The lead screw of a therapy machine is held axially at one end by two ball bearings 608 (22 × 8 × 7 mm), side by side. House them. Datum: the screw's axis and the inner face of a 3 mm steel plate that closes the rail's end. The plate has a 17 mm hole for the shaft and four holes for M4 screws, on a pattern 19 mm across by 25 mm high. Your piece sits against it, inside the rail, where the room is 30.4 mm wide and 36 mm high. Thrust reaches 680 N in both directions. A rubber ring, 26 mm outside and 14 mm inside, is glued to your far face and stops the carriage. Every millimetre of length is taken from the stroke. Dry indoor use, 2,000 a year.

Length is what counts, so the block is the two bearings plus a lip: 14 mm of seat and 2 mm of lip, 16 mm in all. The plate closes the open side, so no second cover or circlip is needed.

The seat is bored to 22 mm and the lip to 19 mm, which clears the inner rings. At 680 N the lip's ring face carries 7 MPa, and its root, π × 22 × 2 mm, shears at 5 MPa. Aluminium 6061-T6 is ample.

Outside it measures 28 × 34 mm, which leaves about 1 mm all round in the rail and backs the rubber ring out to its edge. The four M4 threads are 11 mm deep and leave 2.7 mm of wall to the seat. The block is sawn from bar, then faced and bored in one clamping, so that the seat stands square to the face against the plate.

CAD program (CadQuery, mm):

```python
"""Bearing block. Lies in the rail's end, below z = 0; the cross plate shuts the two bearings in."""

import cadquery as cq

BEARING_D, BEARING_W, BEARING_LIP = 22, 7, 19  # 608
BLOCK_W, BLOCK_H, BLOCK_L, BLOCK_SCREWS, BLOCK_THREAD = 28, 34, 16, (19, 25), 11  # of the fixed bearings

block = (
    cq.Workplane("XY", origin=(0, 0, -BLOCK_L))
    .box(BLOCK_W, BLOCK_H, BLOCK_L, centered=(True, True, False))
    .faces(">Z")
    .workplane()
    .cboreHole(BEARING_LIP, BEARING_D, 2 * BEARING_W)
    .rarray(*BLOCK_SCREWS, 2, 2)
    .cboreHole(3.3, 4, BLOCK_THREAD)  # M4
)

result = block
```
